One pin for ten joints of a mower's deck suspension: 2,000 a year.

Two kinds of joint use it, both 26.5 mm thick in all:
- an 18 mm wide eye with a 12 mm bush, beside one 8 mm plate with 0.5 mm of play; about 170 N;
- an 8 mm arm between two 8 mm plates, whose middles lie 9.25 mm from the arm's; up to 6.8 kN when the deck hits a post.

The plates' holes are 12.3 mm. The joints swing slowly by some tens of degrees, in wet grass and dirt. The pin is pushed in from one side, must not fall out, and must come out again in the workshop without damage.

Both joints are equally thick, so one headed pin with a clip serves them all. It has 26.9 mm between the head and the groove, which leaves 0.4 mm of play.

The shank is 11.95 mm, to turn freely in the 12 mm bush. The arm joint settles the steel: half of 6.8 kN acts 9.25 mm from the middle, so 3,400 × 9.25 = 31 Nm on 167 mm³, or 188 MPa. C45 carries that; mild steel would be left with little.

A head of 24 × 4 mm can't pull through a 12.3 mm hole. At the other end a groove of 9 mm diameter takes a standard DIN 6799 clip, which comes off with a screwdriver. The groove lies beyond the last plate, so it sees no bending. A chamfer of 0.7 mm leads the pin in.

It is turned from bar and phosphated against rust.

The model, in CadQuery:

```python
"""Pivot pin."""

import cadquery as cq

ARM_T = 8
EYE_W = 18
PIN_D = 12
PIN_PLAY = 0.5

PIN_GRIP = EYE_W + ARM_T + PIN_PLAY + 0.4
grip = PIN_GRIP
edge = 0.7

head = cq.Workplane("XY").circle(24 / 2).extrude(4).edges("%CIRCLE").chamfer(edge)

shank = (
    cq.Workplane("XY")
    .workplane(offset=-grip - 4.15)
    .circle((PIN_D - 0.05) / 2)
    .extrude(grip + 4.15)
    .faces("<Z")
    .edges()
    .chamfer(edge)
)

groove = (
    cq.Workplane("XY")
    .workplane(offset=-grip - 1.15)
    .circle(PIN_D)
    .circle(9 / 2)
    .extrude(1.15)
)

pin = shank.cut(groove).union(head)

result = pin
```
